Over a food line, a camera box of 170 x 60 mm is closed by a flat lid of the same size, and hose water must stay out. The seal between them bears on the box's 2 mm wide rim and on four 8 mm square posts inside its corners. M4 screws pass through at 79 mm lengthwise and 24 mm crosswise from the centre. A glass pane of 126 x 36 mm is fixed in the middle of the lid's inner face and must stay free. When tightened, the lid stands 1.6 mm off the rim. 600 seals are needed each year.

Silicone suits a wet seal that hangs above food. It is cut from 2 mm sheet, so no mould is needed. In the 1.6 mm gap it is squeezed by a fifth.

The outside is 171 x 61 mm, half a millimetre beyond the steel on every side. The joint then shows a slight bead of rubber and no groove that would hold food. The opening is 146 x 46 mm, which leaves 10 mm beyond the ends of the glass and 5 mm beyond its sides.

The band is 7.5 mm wide along the sides and 12.5 mm at the ends, where the screws go through. Each 4.5 mm hole has 4.25 mm of rubber between it and the outer edges, so the screws lie inside the sealed band. Outer and inner corners are rounded to 4 mm.

The part in FreeCAD (millimetres):

```python
"""Camera gasket."""

import FreeCAD as App
import Part
from FreeCAD import Vector

THIN = 2
CAMERA_BOX = (170, 60, 52)
CAMERA_POST = 8
CAMERA_GASKET = 2
CAMERA_CORNERS = [((CAMERA_BOX[0] / 2 - THIN - CAMERA_POST / 2) * s, (CAMERA_BOX[1] / 2 - THIN - CAMERA_POST / 2) * k) for s in (-1, 1) for k in (-1, 1)]
CLEAR = {2.5: 2.9, 3: 3.4, 4: 4.5, 5: 5.5, 6: 6.6, 8: 9}


def slab(size, t, r):
    """A rectangle with round corners, extruded t from a plane."""
    box = Part.makeBox(size[0], size[1], t, Vector(-size[0] / 2, -size[1] / 2, 0))
    return box.makeFillet(r, [e for e in box.Edges if e.BoundBox.ZLength > t / 2])


def pierce(shape, t, *sets):
    """Through holes in a flat sheet: pairs of places and diameter."""
    return shape.cut([Part.makeCylinder(d / 2, t, Vector(x, y, 0)) for points, d in sets for x, y in points])


def make_camera_gasket():
    gasket = slab((CAMERA_BOX[0] + 1, CAMERA_BOX[1] + 1), CAMERA_GASKET, 4)
    gasket = gasket.cut(slab((CAMERA_BOX[0] - 24, CAMERA_BOX[1] - 14), CAMERA_GASKET, 4))
    return pierce(gasket, CAMERA_GASKET, (CAMERA_CORNERS, CLEAR[4]))


result = make_camera_gasket()
Part.show(result)
```
